We need a support for each corner of the electronics tray inside a firefighting robot's hull. The tray stands on four rubber buffers, 20 mm in diameter, each with an M6 stud 10 mm long pointing down.

Datum: the inner face of the hull's side, a vertical 6 mm plate of weldable aluminium, and the height of the buffer's foot. The buffer's axis is 39 mm from the side. The tray's edge passes 27 mm from the side, 20 mm above the foot. A gear housing lies 16 mm below the foot, so nothing may reach that far.

Tray and units weigh about 3 kg; allow 10 g in rough driving, which is 75 N on each support. The hull is sealed to IP65, so no hole may go through its side. It is coated after it is complete. 80 a year.

A fastener through the side would be a leak path, so the bracket is welded on and must be a weldable aluminium. Standard 50 x 50 x 6 angle in 6061-T6 already has the right shape. It is sawn to 40 mm, drilled and tapped, with no bending.

The flat leg reaches 50 mm from the side. The 20 mm buffer ends at 49, so its whole foot is supported. The M6 thread goes through the 6 mm leg, and the stud comes out 4 mm below. That is 10 mm under the foot, 6 clear of the gear housing.

The other leg stands upward against the side, away from the housing, and gives a long weld. It takes 6 of the 27 mm beside the tray.

At the root of the flat leg the load bends with 75 N × 33 mm = 2.5 N m. Over a section of 40 × 6² / 6 = 240 mm³ that is 10 MPa, low even for metal softened by welding.

The model, in CadQuery:

```python
"""Tray bracket. An angle along x; its flat leg points to +y.

y = 0 is the inner face of the hull's side. z = 0 is the underside of the flat leg, 6 mm below the buffer's foot.
"""

import cadquery as cq


def grid(xs, ys):
    return [(x, y) for x in xs for y in ys]


HULL_HALF = 205
SIDE_T = 6
HULL_IN = HULL_HALF - SIDE_T
BRACKET = 50
BRACKET_T = 6
BRACKET_L = 40
TRAY_FEET = grid((-150, 150), (-160, 160))
BRACKET_HOLE = HULL_IN - TRAY_FEET[-1][1]

bracket = (
    cq.Workplane("YZ")
    .polyline(
        [
            (0, 0),
            (BRACKET, 0),
            (BRACKET, BRACKET_T),
            (BRACKET_T, BRACKET_T),
            (BRACKET_T, BRACKET),
            (0, BRACKET),
        ]
    )
    .close()
    .extrude(BRACKET_L / 2, both=True)
    .faces("<Z")
    .workplane(origin=(0, BRACKET_HOLE, 0))
    .hole(6)
)

result = bracket
```
